Four microphones and a camera sit behind the front panel of a talking kiosk. Sound must reach each microphone only through its own hole, and the gap round the lens must be shut.

Measure from the camera's axis. The microphone board is 166 × 28 mm, and its front lies 4.4 mm behind the panel's rear face. Over the board's top 8.6 mm the panel curves in, and the distance falls to 3.7 mm at the edge. The capsules are 6 mm in diameter, stand 2.5 mm off the board and sit at x = ±39 and ±73. The panel has a 7 mm hole in front of each. The camera's barrel, 14 mm in diameter, passes at x = 0 through a 19 mm hole in the board and a 17 mm hole in the panel. Panel and board can be 1 mm out of line. The part is fixed to the board before the panel goes on. Indoor use, 100 a year.

Only something soft can seal against the panel while the distance varies, so this is a foam strip, laser cut and taped to the board. It is 6 mm thick and gets squeezed to 4.4 mm, by about a quarter, which keeps it pressed on both faces. At the top edge it is squeezed to 3.7 mm, by 38%, which soft foam takes.

It covers the whole board, 166 × 28 mm. The four sound holes are 9 mm: a 7 mm panel hole that is 1 mm out of line still opens fully into them, and the 6 mm capsules stand clear of the foam. At least 25 mm of foam separates neighbouring microphones, and 5.5 mm remains at each end. The lens hole is 13 mm, 1 mm less than the barrel, so that the foam stretches over the barrel and grips it all round. A hole of 14.5 mm, which clears the barrel, would leave 0.25 mm open all round, and the gap wouldn't be shut.

CAD program (CadQuery, mm):

```python
"""Sensor gasket. Foam between microphone board and panel: it leads each hole to its capsule, and shuts the gap round the lens."""

import cadquery as cq

MIC_X = (-73, -39, 39, 73)
MIC_SINK = 12
MIC_BOARD = (166, 28)
LENS_BARREL = 14
MIC_FOAM_T = 6

radius = 3
thickness = MIC_FOAM_T
table = {MIC_SINK - 3: [(x, 0) for x in MIC_X], LENS_BARREL - 1: [(0, 0)]}  # the foam grips the barrel

result = (
    cq.Workplane("XY")
    .rect(*MIC_BOARD)
    .extrude(thickness)
    .edges("|Z")
    .fillet(radius)
)
for d, places in table.items():
    result = (
        result.faces(">Z")
        .workplane(origin=(0, 0, thickness))
        .pushPoints(places)
        .hole(d)
    )
```
